The lower baking plate of a waffle iron also carries the lid's hinge. Datum: the plane where the plates meet, z = 0 upward; handle at +y.
- Bake five hearts, at least 160 mm across overall, 5 mm deep on this side.
- The upper plate rests on a ring out to radius 96, but leaves a 0.5 mm gap for steam at both sides, between y = -60 and 60.
- Shell below: outer radius 105.5 at the rim, narrowing downward by 1.5° a side, 0.8 thick, rim at z = -5.15; M3 screws at z = -16, at -40°, 55° and 180° from +x.
- Hinge pin 3.9 mm, along x at y = -97, z = 5, free to rise 3 mm. Lid lugs at x = ±8.5 to ±13.5 turn 100°, then stop against this part with 12 N·m.
- Heater: 6.5 mm tube, ring radius 64, with a 48° gap toward the hinge.
- Seats for a 6.2 mm fuse sleeve in the middle, a 6.2 mm sleeve of leads that crosses the heater at -55°, z = -20, an 11.5 mm cable guard at -55°, z = -16, and an earth screw.
- Catch 5 ml of batter; about 200 °C; 60,000 a year.

Heat spreading, a deep pattern and a hinge in one piece call for die-cast aluminium, A380, with a PTFE coat. It parts at the edge of the drip rim.

The hearts span 180 mm, with walls and studs sloped 20° for release and 2.5 mm of metal under their floors. The heater's channel lies 9 mm toward the hinge, to make up for the ring's gap. Its lips are pressed over the tube.

The hinge block is 40 mm wide, with 6 mm cheeks outside the lugs. Slides cast an upright slot, 4.2 mm wide, in each. The lugs stop on the block's rear wall about 8 mm above the pin: 12 N·m / 8 mm = 1.5 kN, 750 N per cheek. The thinnest metal ahead of a slot, about 2 × 6 mm, then sees some 62 MPa in shear. Two ribs lead the load into the plate.

Outside the ring on which the upper plate rests, a gutter holds 7 ml, and the rim reaches radius 108.5, so drips fall clear of the shell.

The part in CadQuery (millimetres):

```python
"""Lower plate."""

import cadquery as cq
from math import cos, radians, sin, sqrt, tan

SHELL_R = 105.5
SHELL_T = 0.8
SHELL_DRAFT = 1.5
LEDGE = 5
WALL_HOLE_Z = 16
LOWER_SCREWS, LOWER_BUSH = (-40, 55, 180), -55
DRIP_RIM_R = 108.5
LAND_R = 96
DRAFT = 2
RIM_PLAY, LUG_PLAY = 0.6, 0.3  # round the shells' rims and at the screws' lugs; a hot plate takes up 0.3
GUTTER, SILL = 5.5, 3.4  # the gutter's floor, and the lowest place of its lip, beside the hinge: it holds 7 ml
HEARTS, WAFFLE_R, LOBE_ANGLE, RIDGE, WEB_R = 5, 91, 15, 2, 70  # inside WEB_R a web joins the hearts
LOBE_AT = WAFFLE_R / (1 + sin(radians(180 / HEARTS - LOBE_ANGLE)))
LOBE_R = WAFFLE_R - LOBE_AT
DEPTH, FLOOR, SLOPE = 5, 2.5, 20
STUD, STUD_H, STUD_PITCH = 7.5, 3.8, 10.5
BACK = DEPTH + FLOOR
HEATER_R = 64
HEATER_D = 6.5
HEATER_Z = 11
HEATER_GAP = 24
HEATER_Y = -9  # the ring lies toward its gap, so that front and rear bake alike
LIP_T, LIP_WRAP = 1.6, 50  # channel lips and the angle through which they are staked
EARTH_AT, BOSS_D, BOSS_Z = (36, 10), 6.8, 14
LUG_W, LUG_T, LUG_Z, LUG_LEAD, TAP_DEPTH = 9, 6.5, 20.5, 1.2, 5.5
GATE_W, GATE_H = 30, 3
HINGE_Y = -97
SLOT_W, SLOT_L, CHEEK_R = 4.2, 3, 4.2  # upright slots in the block's cheeks let the lid rise level with the waffle
BLOCK_W = 40
BLOCK_H = 15.5
BLOCK_INSIDE = -103.5
CHEEK_T = 6
KNUCKLE_R = 4.5
RIM_CUT_Y = -97.5
GUARD_D = 11.5
CRADLE_R = 96
CRADLE_T = 6
SLEEVE_D, SLEEVE_Z, CLIP_OFF, REST_OFF = 6.2, 20, 14, 9  # the leads' sleeves bridge the heater from a clip to a rest
CLIP_SQUEEZE = 0.6
GUARD_SQUEEZE = 0.2
CLIP_GAP = SLEEVE_D - CLIP_SQUEEZE


def polar(r, angle, z=0):
    return cq.Vector(r * cos(radians(angle)), r * sin(radians(angle)), z)


def about_z(angle):
    return cq.Location((0, 0, 0), (0, 0, 1), angle)


def on_wall(angle):
    """A place on the outside of a shell's wall, z pointing out of it."""
    r = SHELL_R - (WALL_HOLE_Z - LEDGE) * tan(radians(SHELL_DRAFT))
    return about_z(angle) * cq.Location((r, 0, WALL_HOLE_Z)) * cq.Location((0, 0, 0), (0, 1, 0), 90 - SHELL_DRAFT)


def turned(*points):
    """The solid that an outline of (r, z) sweeps about z."""
    return cq.Workplane("XZ").polyline(points).close().revolve(360, (0, 0, 0), (0, 1, 0))


def post(at, d, z0, z1, draft=1):
    """A round post, d across at z0, that narrows toward z1."""
    tip = d / 2 - abs(z1 - z0) * tan(radians(draft))
    return turned((0, z0), (d / 2, z0), (tip, z1), (0, z1)).translate((at[0], at[1], 0))


def frustum(w, l, h, draft):
    """A block, w by l at z = 0, that narrows toward z = h."""
    less = 2 * abs(h) * tan(radians(draft))
    return cq.Workplane("XY").rect(w, l).workplane(offset=h).rect(w - less, l - less).loft(ruled=True)


def heart(inset, z=0):
    """The outline of one heart of the waffle, its point toward the middle and its lobes toward +y."""
    half = 180 / HEARTS
    centre, r = polar(LOBE_AT, 90 - LOBE_ANGLE), LOBE_R - inset
    side, lobe = centre + polar(r, -half), centre + polar(r, 60)
    return (
        cq.Workplane("XY", origin=(0, 0, z))
        .moveTo(0, inset / sin(radians(half)))
        .lineTo(side.x, side.y)
        .threePointArc((lobe.x, lobe.y), (0, centre.y + sqrt(r**2 - centre.x**2)))
        .threePointArc((-lobe.x, lobe.y), (-side.x, side.y))
        .close()
        .val()
    )


def heart_hollow():
    """The room for one heart's batter, between its studs."""
    room = cq.Solid.makeLoft([heart(RIDGE / 2), heart(RIDGE / 2 + DEPTH * tan(radians(SLOPE)), DEPTH)], True)
    grid = [polar(STUD_PITCH * i, 45) + polar(STUD_PITCH * j, 135, DEPTH) for i in range(1, 9) for j in range(1, 9)]
    stud = frustum(STUD, STUD, -STUD_H, SLOPE).rotate((0, 0, 0), (0, 0, 1), 45)
    studs = [
        stud.translate(p).val()
        for p in grid
        if all(room.isInside(p + polar(0.71 * STUD + 0.4, a)) for a in range(0, 360, 45))
    ]
    hollow = cq.Workplane(obj=room).cut(cq.Compound.makeCompound(studs))
    roots = [e for root in hollow.faces(">Z").val().innerWires() for e in root.Edges()]
    return hollow.newObject(roots).fillet(0.8)


def channel():
    """The heater's channel, its lips pressed over the tube."""
    r, outer = HEATER_D / 2, HEATER_D / 2 + LIP_T
    tip, inner = polar(outer, LIP_WRAP), polar(r, LIP_WRAP)
    bend = polar(outer, LIP_WRAP / 2)
    ring = (
        cq.Workplane("XZ", origin=(HEATER_R, 0, HEATER_Z))
        .moveTo(-outer - 0.6, LEDGE - HEATER_Z)
        .lineTo(outer + 0.6, LEDGE - HEATER_Z)
        .lineTo(outer, 0)
        .threePointArc((bend.x, bend.y), (tip.x, tip.y))
        .lineTo(inner.x, inner.y)
        .threePointArc((0, -r), (-inner.x, inner.y))
        .lineTo(-tip.x, tip.y)
        .threePointArc((-bend.x, bend.y), (-outer, 0))
        .close()
        .revolve(360, (-HEATER_R, 0, 0), (-HEATER_R, 1, 0))
    )
    gap = (
        cq.Workplane("XY")
        .polyline([(0, 0), polar(100, -91 - HEATER_GAP), polar(100, -89 + HEATER_GAP)])
        .close()
        .extrude(20, taper=-3)
    )
    return ring.cut(gap).translate((0, HEATER_Y, 0))


def reach(d):
    """From a clip's screw to the middle of what it holds."""
    return BOSS_D / 2 + 1 + d / 2


def over_heater(angle, off):
    """A place on a sleeve's way across the heater, off further out than the tube; x points outward."""
    r = HEATER_Y * sin(radians(angle)) + sqrt(HEATER_R**2 - (HEATER_Y * cos(radians(angle))) ** 2)
    return about_z(angle) * cq.Location((r + off, 0, SLEEVE_Z))


def beside(at, d, high):
    """The place of the screw that clips down what lies at a place."""
    return (at * cq.Location((0, -reach(d), high))).toTuple()[0]


def fork(at, d, thick):
    """A rib on a plate's back with a round seat, d across, about the x axis of at."""
    rib = frustum(thick, d + 4, LEDGE + d / 5 - at.toTuple()[0][2], -DRAFT).translate((0, 0, -d / 5))
    seat = cq.Workplane("YZ", origin=(-thick, 0, 0)).circle(d / 2).extrude(2 * thick)
    return rib.cut(seat).val().moved(at)


def hinge_slot(side):
    """The slot in one cheek of the hinge block, which a side core casts."""
    length = CHEEK_T + 3
    more = 2 * length * tan(radians(1))
    return (
        cq.Workplane("YZ", origin=(side * (BLOCK_W / 2 - CHEEK_T - 0.5), HINGE_Y, -LEDGE - SLOT_L / 2))
        .slot2D(SLOT_L + SLOT_W, SLOT_W, 90)
        .workplane(offset=side * length)
        .slot2D(SLOT_L + SLOT_W + more, SLOT_W + more, 90)
        .loft(ruled=True)
    )


# the plate lies upside down, baking face down, so its angles run the other way
screws = [180 - a for a in LOWER_SCREWS]
bush = 180 - LOWER_BUSH
cradle = about_z(bush) * cq.Location((CRADLE_R, 0, WALL_HOLE_Z))
clip, rest = over_heater(bush, -CLIP_OFF), over_heater(bush, REST_OFF)

# The tapped bosses on the plate's back: for the fuse, for earth, for the guard's clip, and for the sleeve's clip
bosses = [
    (-reach(SLEEVE_D), 0, BOSS_Z),
    (-EARTH_AT[0], EARTH_AT[1], BOSS_Z),
    beside(cradle, GUARD_D, GUARD_D / 2 - GUARD_SQUEEZE),
    beside(clip, SLEEVE_D, CLIP_GAP / 2),
]

spigot, lip, root, eye = SHELL_R - SHELL_T - RIM_PLAY, 0.8, GUTTER + 1, -LEDGE - SLOT_L
rim = [
    (DRIP_RIM_R - 2.8, 0), (DRIP_RIM_R - 2.8, lip), (DRIP_RIM_R - 1.4, lip), (DRIP_RIM_R - 0.2, FLOOR), (DRIP_RIM_R, BACK),
    (SHELL_R + RIM_PLAY + 0.2, BACK), (SHELL_R + RIM_PLAY, LEDGE), (spigot, LEDGE), (spigot - 0.2, BACK),
    (LAND_R - 0.4, BACK), (LAND_R - 1.2, LEDGE),
]

# plate
part = turned((0, 1), (WEB_R, 1), (WEB_R + 2, 0), (LAND_R, 0), *rim, (0, LEDGE))
part = part.union(post((0, 0), 2 * LOBE_AT, LEDGE, BACK, SLOPE))
for k in range(HEARTS):
    for side in (-1, 1):
        lobe = polar(LOBE_AT, 90 + k * 360 / HEARTS + side * LOBE_ANGLE)
        part = part.union(post((lobe.x, lobe.y), 2 * (LOBE_R + 2), LEDGE, BACK, SLOPE))
part = part.union(channel())

# lugs for the shell's screws
lug_r = SHELL_R - SHELL_T - LUG_PLAY
lug_top = lug_r - (LUG_Z - LUG_LEAD - LEDGE) * tan(radians(SHELL_DRAFT))
lug = cq.Workplane("XY", origin=(lug_r, 0, LEDGE)).rect(2 * LUG_T, LUG_W).extrude(LUG_Z - LEDGE, taper=SHELL_DRAFT)
inside = turned((0, LEDGE), (lug_r, LEDGE), (lug_top, LUG_Z - LUG_LEAD), (lug_top - LUG_LEAD, LUG_Z + LUG_LEAD), (0, LUG_Z + LUG_LEAD))
for a in screws:
    part = part.union(lug.rotate((0, 0, 0), (0, 0, 1), a).intersect(inside))

part = part.union(fork(cradle, GUARD_D, CRADLE_T))
for x, y, z in bosses:
    part = part.union(post((x, y), BOSS_D, z, LEDGE, -DRAFT))
saddle = frustum(FLOOR, 9, LEDGE + CLIP_GAP / 2 - SLEEVE_Z, -DRAFT).translate((0, -1.5, -CLIP_GAP / 2))  # the saddle under the clip
part = part.union(saddle.val().moved(clip)).union(fork(rest, SLEEVE_D, 2))

hollow = heart_hollow()
for k in range(HEARTS):
    part = part.cut(hollow.rotate((0, 0, 0), (0, 0, 1), k * 360 / HEARTS))

# gutter
part = part.cut(
    turned((LAND_R, -1), (LAND_R, 0), (LAND_R + 1.2, GUTTER), (spigot - 3, GUTTER), (DRIP_RIM_R - 4, FLOOR),
           (DRIP_RIM_R - 3, lip), (DRIP_RIM_R - 2, lip), (DRIP_RIM_R - 2, -1))
)
part = part.cut(  # the lip dips where the lid swings past it
    cq.Workplane("XZ", origin=(0, RIM_CUT_Y, 0))
    .polyline([(-36, 0), (36, 0), (29, SILL), (-29, SILL)])
    .close()
    .extrude(20)
)

# hinge block
spread = (root + LEDGE) * tan(radians(DRAFT))
profile = (
    cq.Workplane("YZ", origin=(-BLOCK_W, 0, 0))
    .polyline([
        (-120, root), (-120, -BLOCK_H), (BLOCK_INSIDE - 0.6, -BLOCK_H), (HINGE_Y - 1.5, eye - 3.5), (HINGE_Y + CHEEK_R, eye),
        (HINGE_Y + KNUCKLE_R + 0.8, -LEDGE + 0.5), (HINGE_Y + KNUCKLE_R + 1.3, root),
    ])
    .close()
    .extrude(2 * BLOCK_W)
    .union(cq.Workplane("YZ", origin=(-BLOCK_W, HINGE_Y, eye)).circle(CHEEK_R).extrude(2 * BLOCK_W))
)
block = (
    post((0, 0), 2 * (DRIP_RIM_R - 0.2), root, -BLOCK_H)
    .intersect(frustum(BLOCK_W + 0.5, 3 * SHELL_R, -BLOCK_H - root, 1).translate((0, 0, root)))
    .intersect(profile)
    .cut(
        frustum(BLOCK_W - 2 * CHEEK_T - 2 * spread, 20, -BLOCK_H - root - 1, -DRAFT)
        .translate((0, BLOCK_INSIDE + spread + 10, root))
    )
    .cut(turned((spigot - 0.5, LEDGE - 0.5), (120, LEDGE - 0.5), (120, BACK), (spigot - 0.5, BACK)))  # leaves the shell's groove free
    .cut(hinge_slot(-1))
    .cut(hinge_slot(1))
)
part = part.union(block)

# The flat at the front of the rim where the casting's gate is trimmed
part = part.union(frustum(GATE_W + 1, 2.4, -GATE_H, 1).translate((0, DRIP_RIM_R - 1.2, BACK)))

# ribs carry the block's load into the plate
for side in (-1, 1):
    part = part.union(
        cq.Workplane("XY", origin=(side * (BLOCK_W - CHEEK_T) / 2, -SHELL_R + 4 + 13, LEDGE))
        .rect(3.5, 26)
        .extrude(8, taper=DRAFT)
    )

# the fuse's bed, in the middle, where the heat overshoots least
part = part.union(frustum(9, 14, -1.5, -SLOPE).translate((-1.5, 0, BOSS_Z - CLIP_GAP)))

screw_hole = cq.Workplane("XY", origin=(0, 0, -8)).circle(3 / 2).extrude(16)  # M3
for a in screws:
    part = part.cut(screw_hole.val().moved(on_wall(a)))

tap = turned((0, 0), (1.5, 0), (1.5, -TAP_DEPTH), (1.25, -TAP_DEPTH), (1.25, -TAP_DEPTH - 1), (0, -TAP_DEPTH - 1.75))  # M3
for boss in bosses:
    part = part.cut(tap.translate(boss))

result = part
```
